Design the ball that opens and shuts a 5 mm coolant passage in a quarter turn. Two PTFE seats with hollows of 10.5 mm sphere diameter hold it, their front edges 4.15 mm either side of its centre. The stem's tang, 3.1 mm thick and 7 mm wide, comes down to 2.55 mm above the centre and may pass 3 N·m if the ball sticks; it lies across the flow when open. When shut, line pressure of up to 15 bar must be able to push the ball onto the downstream seat. The coolant is water or 15% glycol, and 3,000 balls are needed a year.

The ball has to turn with the stem yet move freely along the flow when shut. A closed slot does both: 3.2 mm wide for the 3.1 mm tang, and 8 mm long for its 7 mm width, which leaves about 0.3 mm each way before the tang meets the slot's rounded corners. The slot's rounded corners sweep to 4.09 mm from the axis, just inside the seats at 4.15 mm. Its floor, 2 mm above centre, breaks into the 5 mm bore and vents the cavity.

I turn it from cold-drawn 316, because 3 N·m puts about 160 MPa mean on the slot's sides and this bar yields at 310 MPa. Grinding and polishing after slotting give the 10.5 mm sphere its sealing surface. The ends are cut flat, 9 mm apart, which still leaves a sealing band about 0.5 mm wide around the open bore.

The model, in build123d:

```python
"""Ball."""

from build123d import *

VALVE_BORE = 5
BALL_D, BALL_W = 10.5, 9  # ground to +-0.01, round within 0.01, polished to Ra 0.2
SLOT_W, SLOT_L, SLOT_R, SLOT_Z = 3.2, 8, 0.85, 2  # its closed ends stay clear of the seats at every angle

with BuildPart() as ball:
    Sphere(BALL_D / 2, rotation=(0, 90, 0))
    Box(BALL_W, 2 * BALL_D, 2 * BALL_D, mode=Mode.INTERSECT)
    Cylinder(VALVE_BORE / 2, BALL_D, rotation=(0, 90, 0), mode=Mode.SUBTRACT)
    # The slot is longer than the tang, so the shut ball floats onto its seat; it vents the cavity into the bore
    with BuildSketch(Plane.XY.offset(SLOT_Z)):
        RectangleRounded(SLOT_W, SLOT_L, SLOT_R)
    extrude(amount=BALL_D, mode=Mode.SUBTRACT)

result = ball.part
```
